- The shell covers the back of a running robot's torso. It must leave the battery, switches and cooling air accessible.
- Datum: the waist axis, with heights from the hip axis.
- Front shell: meets this one on the plane through the axis. Their common outline is 180 mm wide at height 89, 334 at 350 and 124 at 449.
- Frame: a flat plate, outer face 55 mm behind the axis, with M3 threads 120 mm to each side at height 388 and 56 mm at 130.
- Battery door: 209.4 mm wide, from height 182.3 to 295.7.
- Switch panel: 82 x 34 mm, centred at height 321, its face 92 mm behind the axis.
- Two 40 mm fans, 24 mm to each side at height 372, blow backward.
- Round collars of 88 mm at the shoulders, height 342, and lifting posts of 22 mm, 96 mm to each side on the parting plane. Below each collar hangs an apron that narrows from 75 mm to 59 at its foot, height 264.
- Flank panels: they reach 45.7 mm behind the axis, up to height 257.7, with a tab back to 61.7 mm from height 114.3 to 135.7. Their lip lies 1 mm inside this shell's wall, back to 60 mm and up to height 263.
- Neck: a 78 mm collar on the waist axis dips into the shells' top opening down to height 443. Its flange roofs the opening at 449.3.
- Splashes and knocks. 50 a year.

A double-curved shell with this many openings would need a costly mould, so at 50 a year it is sintered in PA12 and painted. The wall is 2.4 mm.

The shell bulges to 94 mm behind the axis, which brings it about level with the switch panel. The door's opening leaves 0.3 mm all round, the switch panel's 0.5.

Four 10 mm posts stand on the frame plate. Each M3 screw sits at the bottom of a deep bore with only 2.5 mm of plastic under its head, so the length of the post is not squeezed. The screw holes have 0.6 mm of extra room, because a large print varies.

Eight slots of 40 x 3.5 mm lie behind the fans and eight more low down let air in. The upper ones open about 1,100 mm², half of the fans' 2,150, so the air flow has to be tested. Cut-outs at the edges clear the shoulder collars, flank panels, lifting posts and neck.

The part in build123d (millimetres):

```python
"""Back shell."""

import math
from bisect import bisect
from dataclasses import dataclass, replace
from functools import cache
from itertools import accumulate
from build123d import *

SHOULDER_Z = 342
SLIP = 0.04
SEAM = 0.3
SKIN = 2.4
PITCH = {2: 0.4, 2.5: 0.45, 3: 0.5, 4: 0.7, 5: 0.8, 6: 1, 8: 1.25}
CLEARANCE = {2: 2.4, 2.5: 2.9, 2.9: 3.4, 3: 3.4, 4: 4.5, 5: 5.5, 6: 6.6, 8: 9}
CAP, SUNK, BUTTON, GRUB, TAPPING = "ISO4762", "ISO10642", "ISO7380", "ISO4026", "TAPPING"
CAP_HEAD = {2: 3.8, 2.5: 4.5, 3: 5.5, 4: 7, 5: 8.5, 6: 10, 8: 13}
Y = Vector(0, 1, 0)
Z = Vector(0, 0, 1)
CUT = Mode.SUBTRACT


def side(x):
    """The plane across X: sketches are in (y, z) and extrude toward +X."""
    return Plane.YZ.offset(x)


def front(y):
    """The plane across Y: sketches are in (x, z) and extrude toward -Y."""
    return Plane.XZ.offset(-y)


def level(z):
    return Plane.XY.offset(z)


def aim(origin, z, y=None):
    """The place at origin whose z axis, and y axis if given, point these ways."""
    return (Plane(origin, z_dir=z) if y is None else Plane(origin, x_dir=Vector(y).cross(Vector(z)), z_dir=z)).location


def polar(radius, degrees):
    return radius * math.cos(math.radians(degrees)), radius * math.sin(math.radians(degrees))


def circle_of(diameter, count, start=0):
    return [polar(diameter / 2, start + 360 * k / count) for k in range(count)]


def outline(*corners):
    """A face through corners (u, v) or (u, v, radius)."""
    points, stops = [Vector(c[0], c[1]) for c in corners], []
    for k, (here, corner) in enumerate(zip(points, corners)):
        back, on = (points[k - 1] - here).normalized(), (points[(k + 1) % len(points)] - here).normalized()
        radius, half = corner[2] if len(corner) > 2 else 0, math.radians(back.get_angle(on)) / 2
        reach = radius / math.tan(half)
        stops.append((here + back * reach, here + (back + on).normalized() * (radius / math.sin(half) - radius), here + on * reach) if radius else (here,))
    edges = []
    for stop, following in zip(stops, stops[1:] + stops[:1]):
        if len(stop) == 3:
            edges.append(Edge.make_three_point_arc(*stop))
        if (stop[-1] - following[0]).length > 1e-6:
            edges.append(Edge.make_line(stop[-1], following[0]))
    face = Face(Wire(edges))
    return face if face.normal_at().Z > 0 else -face


def both_sides(*corners):
    """The corners of one half, and their mirror images about u = 0."""
    return [*corners, *[(-c[0], *c[1:]) for c in reversed(corners)]]


def oblong(u0, u1, v0, v1, radius=0):
    return outline((u0, v0, radius), (u1, v0, radius), (u1, v1, radius), (u0, v1, radius))


def pad(plane, face, amount, mode=Mode.ADD):
    """Extrudes one outline in the part being built."""
    with BuildSketch(plane) as sketch:
        add(face)
    extrude(sketch.sketch, amount, dir=plane.z_dir, mode=mode)


def rounds(plane, diameter, amount, centres=((0, 0),), mode=Mode.ADD):
    """Round bosses, or with CUT plain holes, in the part being built."""
    with BuildSketch(plane) as sketch:
        with Locations(*centres):
            Circle(diameter / 2)
    extrude(sketch.sketch, amount, dir=plane.z_dir, mode=mode)


def spun(profile):
    """The solid of a closed profile of (diameter, z) about Z."""
    return Solid.revolve(Face(Wire.make_polygon([(d / 2, 0, z) for d, z in profile])), 360, Axis.Z)


def sleeve(bore, outside, z0, z1):
    return [(bore, z0), (outside, z0), (outside, z1), (bore, z1)]


@dataclass(frozen=True)
class Screws:
    """Like screws. Each seat is the place of a head, z pointing out; grip is the way from there to the tapped piece."""
    kind: str
    d: float
    length: float
    grip: float
    seats: tuple

    @property
    def head(self):
        return {CAP: CAP_HEAD.get(self.d), SUNK: 2.24 * self.d, BUTTON: 1.9 * self.d, TAPPING: 5.5, GRUB: self.d}[self.kind]

    @property
    def size(self):
        return f"{'' if self.kind == TAPPING else 'M'}{self.d:g}x{self.length:g}"

    def at(self, *places):
        return replace(self, seats=tuple(place * seat for place in places for seat in self.seats))

    def opposite(self):
        """The same screws on the robot's other side."""
        flip = lambda v: (-v.X, v.Y, v.Z)
        return replace(self, seats=tuple(aim(flip(seat.position), flip(Plane(seat).z_dir)) for seat in self.seats))

    def cut(self, profile):
        add([spun(profile).moved(seat) for seat in self.seats], mode=CUT)

    def clear(self, well=0, wider=0):
        """Clearance holes with their countersinks, and counterbores that rise by well. wider: more room, in large printed pieces."""
        hole, bore = CLEARANCE[self.d] + wider, math.ceil(self.head * 2 + 0.9) / 2 + wider
        mouth = [(hole, (hole - self.head) / 2), (self.head, 0)] if self.kind == SUNK else [(hole, 0)]
        self.cut([(0, -self.grip - 0.01), (hole, -self.grip - 0.01), *mouth, *([(bore, 0), (bore, well)] if well else []), (0, well)])

    def tap(self, through=0):
        """Tapped holes: through that thickness, or blind with room for the tap's lead. Tapping screws get a pilot hole."""
        if self.kind == TAPPING:
            return self.cut(sleeve(0, 0.8 * self.d, -self.length - 1, 0.01 - self.grip))
        if through:
            return self.cut(sleeve(0, self.d, -self.grip - through, 0.01 - self.grip))
        pitch = PITCH[self.d]
        thread, core = -self.length - 1.5 * pitch, self.d - pitch
        self.cut([(0, thread - 2 * pitch), (core, thread - 2 * pitch), (core, thread), (self.d, thread), (self.d, 0.01 - self.grip), (0, 0.01 - self.grip)])

    def posts(self, diameter, rise):
        """Solids for the bosses of a cover: from the tapped piece up past the heads."""
        return [spun(sleeve(0, diameter, -self.grip, rise)).moved(seat) for seat in self.seats]


def screws(kind, d, length, grip, way, points):
    return Screws(kind, d, length, grip, tuple(aim(point, way) for point in points))


def section(z, x0, x1, y0, y1, n):
    """The closed outline at height z. n: 2 an ellipse, 3 full, 6 nearly square."""
    power = lambda v: math.copysign(abs(v) ** (2 / n), v)
    turns = [math.radians(37 + k / 2) for k in range(721)]
    fine = [Vector((x0 + x1 + (x1 - x0) * power(math.cos(t))) / 2, (y0 + y1 + (y1 - y0) * power(math.sin(t))) / 2, z) for t in turns]
    run = [0, *accumulate((b - a).length for a, b in zip(fine, fine[1:]))]
    spots = [(bisect(run, s := run[-1] * k / 24) - 1, s) for k in range(24)]
    points = [fine[i] + (fine[i + 1] - fine[i]) * ((s - run[i]) / (run[i + 1] - run[i])) for i, s in spots]
    return Wire([Edge.make_spline(points, periodic=True, parameters=list(range(25)))])


def even(rows, count=18):
    """Rows at even steps, on curves that pass through the given ones and never overshoot them."""
    steps = [math.hypot(b[0] - a[0], max(abs(v - u) for u, v in zip(a[1:5], b[1:5]))) for a, b in zip(rows, rows[1:])]
    rates = [[(v - u) / h for u, v in zip(a, b)] for a, b, h in zip(rows, rows[1:], steps)]
    slopes = [rates[0], *([2 * p * q / (p + q) if p * q > 0 else 0 for p, q in zip(a, b)] for a, b in zip(rates, rates[1:])), rates[-1]]
    for i in range(count):
        s, k = i * sum(steps) / (count - 1), 0
        while k < len(steps) - 1 and s > steps[k]:
            s, k = s - steps[k], k + 1
        t, h = s / steps[k], steps[k]
        yield [(1 + 2 * t) * (1 - t) ** 2 * a + t * (1 - t) ** 2 * h * p + t * t * (3 - 2 * t) * b + t * t * (t - 1) * h * q
               for a, b, p, q in zip(rows[k], rows[k + 1], slopes[k], slopes[k + 1])]


@cache
def skin(rows, wall=0.0, closed_top=False):
    """A smooth solid through rising rows (z, x0, x1, y0, y1, n); with wall, the room inside it, which runs past its open ends."""
    if wall:
        near = [(rows[max(k - 1, 0)], rows[min(k + 1, len(rows) - 1)]) for k in range(len(rows))]
        rows = [[r[0], *(r[i] + wall * math.hypot(1, (b[i] - a[i]) / (b[0] - a[0])) * (1 if i % 2 else -1) for i in range(1, 5)), r[5]] for r, (a, b) in zip(rows, near)]
        rows[0][0] -= 0.2
        rows[-1][0] += -wall if closed_top else 0.2
    return Solid.make_loft([section(*row) for row in even(rows)])


PILOT = 1
WINDING = 2
WEB = 1.5
BOARD = 1.6
BOARD_GAP = 2.8
LUG_D = 8
LUG_REACH = 1.2
WAVE_GAP = 0.6
NONIUS_D = 30


@dataclass(frozen=True)
class Socket:
    """A Micro-Fit bus socket on a drive's board: upright, or lying with its mouth outward."""
    angle: float
    radius: float
    ways: int
    upright: bool = False
    centre = property(lambda s: polar(s.radius, s.angle))
    surface_mounted = property(lambda s: not s.upright and s.radius - 5 < NONIUS_D / 2)  # no tail or peg comes through the board over the encoder disc

    def window(self, more=0):
        """Its opening in the cover, grown by more."""
        half = 1.5 * self.ways + 3 + more
        near, far = (self.radius - 5, self.radius + 4.5) if self.upright else (self.radius - 6.5, 100)
        return oblong(near - more, far + more, -half, half, 2.2 + more).rotate(Axis.Z, self.angle)


@dataclass(frozen=True)
class Drive:
    """A hollow-shaft joint module. Its mounting face is z = 0, its output looks to +z and its first socket to +y."""
    name: str
    d: float
    length: float
    plate: float  # thickness of the plate that carries it and clamps its output bearing
    roller: tuple  # crossed roller bearing: bore, outside, width
    ball: tuple  # rotor bearings, 67 series
    gear: tuple  # ring gear: pitch diameter, outside, width
    module: float
    planets: tuple  # how many, in the first stage and in the output stage
    first_face: float  # width of the first stage's planets; the output stage has the rest of the ring
    ratio: float
    motor: tuple  # stator: bore, outside, stack
    tube: tuple  # cable tube: bore, outside
    mount: tuple  # thread, circle, count
    output: tuple  # thread, circle, pin
    cover_thread: float
    sockets: tuple
    amps: float  # drawn from the bus at rated work
    rated: float
    peak: float
    grams: tuple  # stator, magnet ring, ring gear, carrier, sun, output bearing
    sealed: bool = False  # its cover faces the weather
    neck: float = 0  # a tube that carries no lead is turned down to this where it passes the suns
    kin: object = None  # the size from which it takes all parts but its own
    own: tuple = ()

    press = property(lambda s: 0.08 if s.d > 80 else 0.06)  # of ring gear and front shield, in the warmed housing
    seal_thick = property(lambda s: 8 if s.d > 80 else 6.5)  # squeezed by 30%
    race = property(lambda s: (s.roller[0] + s.roller[1]) / 2)
    face = property(lambda s: s.plate + 1)
    roller_back = property(lambda s: PILOT - s.roller[2])
    gear_front = property(lambda s: s.roller_back - 1.5)
    gear_back = property(lambda s: s.gear_front - s.gear[2])
    iron_front = property(lambda s: s.gear_back - WEB - 0.5 - WINDING)
    iron_back = property(lambda s: s.iron_front - s.motor[2])
    shield_front = property(lambda s: s.iron_back - WINDING - 0.5)
    shield_back = property(lambda s: s.shield_front - WEB)
    back = property(lambda s: s.shield_back - PILOT)
    board_z = property(lambda s: s.shield_back - BOARD_GAP)
    front_seat = property(lambda s: s.motor[1] - 1.5)
    rear_seat = property(lambda s: s.motor[1] + 1)
    board_d = property(lambda s: s.motor[1] - 2)
    board_bore = property(lambda s: s.output_magnet_d + 0.4)  # the board lifts off over magnet and bush
    board_posts = property(lambda s: circle_of(s.motor[0] - 6, 4, 45) if s.d > 80 else circle_of(s.board_d - 7, 2, 45))
    rear_ball = property(lambda s: s.shield_back + 0.9 + WAVE_GAP)
    magnet_back = property(lambda s: s.board_z - BOARD - 2.5)
    spigot_d = property(lambda s: s.tube[1] + 2)  # of the output flange in its link, and of the tube's bush in the cover
    output_magnet_d = property(lambda s: s.tube[1] + 3)
    sun_d = property(lambda s: s.gear[0] / (math.sqrt(s.ratio) - 1))
    sun_stub = property(lambda s: s.tube[1] + (3 if s.d > 80 else 2.5))
    output_face = property(lambda s: s.gear[2] - 3 - s.first_face)
    sun_back = property(lambda s: s.gear_back - 11)
    tube_front_d = property(lambda s: s.neck or s.tube[1])
    hollow = property(lambda s: s.tube_front_d + 0.5)
    hub_d = property(lambda s: s.motor[0] - (9 if s.d > 80 else 7))
    hub_back = property(lambda s: (s.iron_front + s.iron_back) / 2 - 2)
    pins = property(lambda s: circle_of(s.output[1], 3, 90))
    output_holes = property(lambda s: circle_of(s.output[1], 6))
    lugs = property(lambda s: circle_of(s.gear[1] + 2 * LUG_REACH - LUG_D, 4))
    stator_lug = property(lambda s: circle_of(s.motor[1] + 2 * LUG_REACH - LUG_D, 1))

    def source(self, part):
        """The size that this part is drawn for."""
        return self if self.kin is None or part in self.own else self.kin.source(part)

    @property
    def leads(self):
        """Where the three phase pins and the thermistor's two rise from the winding."""
        radius = (s := self).motor[0] / 4 + s.motor[1] / 4
        step = math.degrees(s.d / 12 / radius)
        return [polar(radius, k * step) for k in (-1, 0, 1)] + [polar(radius, k * step - 45) for k in (-0.3, 0.3)]

    @property
    def mount_screws(self):
        thread, circle, count = self.mount
        return screws(SUNK, thread, 2 * thread + 4, self.plate, Z, [(*p, self.plate) for p in circle_of(circle, count, 90 + 180 / count)])

    @property
    def cover_screws(self):
        return screws(CAP, self.cover_thread, 8, 3, -Z, [(*p, self.back - 3) for p in circle_of((self.d + self.rear_seat) / 2, 4, 45)])

    @property
    def board_screws(self):
        return screws(CAP, 2, 5, BOARD, -Z, [(*p, self.board_z - BOARD) for p in self.board_posts])

    def link_screws(self, kind, length, seat):
        """The six screws that draw a link, the flange and the bearing's inner ring onto the carrier."""
        return screws(kind, self.output[0], length, seat, Z, [(*p, self.face + seat) for p in self.output_holes])

    def cut_seat(self, place):
        """In the plate that carries the drive: the opening, the pilot for the outer ring and the screw holes."""
        add(spun([(0, -0.01), (self.roller[1] + 0.6, -0.01), (self.roller[1] + SLIP, 0.27), (self.roller[1] + SLIP, PILOT), (self.race + 2, PILOT),
                  (self.race + 2, self.plate), (0, self.plate)]).moved(place), mode=CUT)
        self.mount_screws.at(place).clear()

    def cut_hub(self, place, depth, pin_depth=0):
        """In the link on the output: the bore for the flange's spigot and the hole of the clocking pin."""
        plane = Plane(place).offset(self.face)
        rounds(plane, self.spigot_d + 0.1, depth, mode=CUT)
        rounds(plane, self.output[2] + 0.1, pin_depth or depth, self.pins[:1], CUT)


MEDIUM = Drive("Medium", 98, 57, 5, (50, 66, 8), (20, 27, 4), (70, 78, 13), 0.5, (3, 3), 5, 9, (66, 86, 16), (10, 12), (4, 88, 8), (5, 36, 4), 3,
               (Socket(90, 24, 8, True), Socket(180, 21, 8, True), Socket(270, 22, 4, True)), 4, 20, 60, (325, 92, 95, 270, 35, 80))
WAIST_DRIVE = aim((0, 0, 94), -Z, Y)
FRAME_IN = 52
FRAME_SHEET = 3
FRAME_TOP = 412
FRAME_OUT = FRAME_IN + FRAME_SHEET
BASE_UNDER = WAIST_DRIVE.position.Z - MEDIUM.plate


def plate_screws(way, length, grip, points):
    """M3 screws into the front plate (way -1) or the rear plate (way 1), in pairs about the middle."""
    return screws(BUTTON, 3, length, grip, Y * way, [(hand * x, way * (FRAME_OUT + grip), z) for x, z in points for hand in (-1, 1)])


BACK_SCREWS = plate_screws(1, 6, 2.5, [(120, 388), (56, 130)])
EYE_X = 96
EYE_POST_D = 22
PANEL_Z = 321
TORSO_ROWS = ((BASE_UNDER + SEAM, -90, 90, -76, 70, 4), (112, -107, 107, -85, 77, 4), (170, -120, 120, -91, 82, 4), (235, -138, 138, -94, 87, 4),
              (290, -158, 158, -95, 92, 4), (350, -167, 167, -93, 94, 4), (395, -162, 162, -82, 87, 4), (420, -144, 144, -65, 73, 3.6),
              (436, -100, 100, -50, 59, 3), (449, -62, 62, -44, 50, 2.4))
SIDE_PANEL = ((-58, 80), (-58, 108, 6), (-50, 122, 10), (-56, 232, 14), (-2, 232, 4), (-2, 258, 3), (46, 258, 4), (46, 136, 2), (62, 136, 3), (62, 114, 3),
              (46, 114, 2), (46, 80))
SHOULDER_SEAM = (134, 135.2, 402)
COLLAR_R = 44
DOOR = (105, 182, 296)
ARMPIT = both_sides((38, SHOULDER_Z), (30, 264, 16))


@cache
def torso_wall():
    return skin(TORSO_ROWS) - skin(TORSO_ROWS, SKIN)


def add_posts(group, rows, diameter=10, rise=60):
    """Screw bosses that end inside the wall of a skin."""
    for post in group.posts(diameter, rise):
        add(post & skin(rows, SKIN / 2))


def cut_torso_openings():
    inner, outer, low = SHOULDER_SEAM
    for hand in (-1, 1):
        pad(side(hand * 60), outline(*SIDE_PANEL), hand * 120, CUT)
        pad(side(hand * 110), outline(*ARMPIT), hand * 80, CUT)
        rounds(side(hand * 110), 2 * (COLLAR_R + SEAM), hand * 80, [(0, SHOULDER_Z)], CUT)
        add(Solid.extrude(front(100) * oblong(hand * inner, hand * outer, low, 460), -Y * 200) - skin(TORSO_ROWS, 0.7), mode=CUT)
    rounds(level(FRAME_TOP), EYE_POST_D + 2, 60, [(-EYE_X, 0), (EYE_X, 0)], CUT)
    z, x0, x1, y0, y1, n = TORSO_ROWS[-1]
    extrude(Face(section(z + 1, x0 + 3, x1 - 3, y0 + 1.5, y1 - 1.5, n)), 6, dir=-Z, mode=CUT)


half, low, high = DOOR
with BuildPart() as back:
    add(torso_wall())
    split(bisect_by=front(SEAM / 2), keep=Keep.BOTTOM)
    cut_torso_openings()
    with BuildSketch(front(120)):  # door, switch panel and vents
        add(oblong(-half, half, low, high, 8))
        add(oblong(-41.5, 41.5, PANEL_Z - 17.5, PANEL_Z + 17.5, 5))
        with Locations((0, 372), (0, 152)):
            with GridLocations(48, 8, 2, 4):
                SlotOverall(40, 3.5)
    extrude(amount=70, mode=CUT)
    add_posts(BACK_SCREWS, TORSO_ROWS)
    BACK_SCREWS.clear(well=60, wider=0.6)

result = back.part
```
